Hold a 60 g webcam against the back of a robot's face plate so that its lens stays in line through falls. The camera is 80 wide, 29 high and 24 deep, and a 3 mm foam pad goes behind it. Its lens barrel, 8 across, stands 6 deep in an 8.4 hole in the plate. The plate has two M3 inserts on the vertical through the lens, 22 above and 22 below it. The shell behind leaves 50 mm of depth. Indoor use; one piece a year.

A saddle over the camera's back needs only the two inserts that are there. Its opening is 29.6 high, 0.3 clear above and below the camera, and 26 deep. Camera and pad together are 27, so tightening the screws squeezes the foam by a third. That holds the camera without rattle and takes up small errors of its case. The saddle is open at the camera's ends; sideways the lens barrel in its hole keeps the camera in place, within 0.2 each way.

The strap is 16 wide, 3 mm thick behind the camera and 2.7 above and below it, and its feet are 4 mm thick where the screws press. I print it solid in ABS, lying on its side. The beads then follow the U from foot to foot, and the pull of the screws runs along them; printed standing on its feet, the strap would be loaded across its layers.

The part in CadQuery (millimetres):

```python
"""Camera clamp."""

import cadquery as cq

SIDES = (1, -1)  # the two feet, above and below the lens
CLEAR_M3 = 3.4
EDGE_DEPTH = 9
PAD_T = 3
CAMERA_H = 29
CAMERA_D = 24
CLAMP_W, CLAMP_T, CLAMP_SCREW = 16, 3, 22
CLAMP_D = CAMERA_D + PAD_T - 1  # squeezes its foam pad by a third


def box(width, height):
    """A block across the clamp's full width, standing on y = 0."""
    return cq.Workplane("XY").box(width, height, CLAMP_W, centered=(True, False, True))


def make_camera_clamp():
    """A saddle over the camera's back; its feet lie on y = 0. x is the vertical on the face plate, with the lens at x = 0."""
    return (
        box(CAMERA_H + 2 * CLAMP_T, CLAMP_D + CLAMP_T)
        .union(box(2 * (CLAMP_SCREW + 4.5), CLAMP_T + 1))
        .cut(box(CAMERA_H + 2 * 0.3, CLAMP_D))
        .copyWorkplane(cq.Workplane("XZ"))
        .pushPoints([(t * CLAMP_SCREW, 0) for t in SIDES])
        .circle(CLEAR_M3 / 2)
        .cutBlind(-EDGE_DEPTH)
    )


result = make_camera_clamp()
```
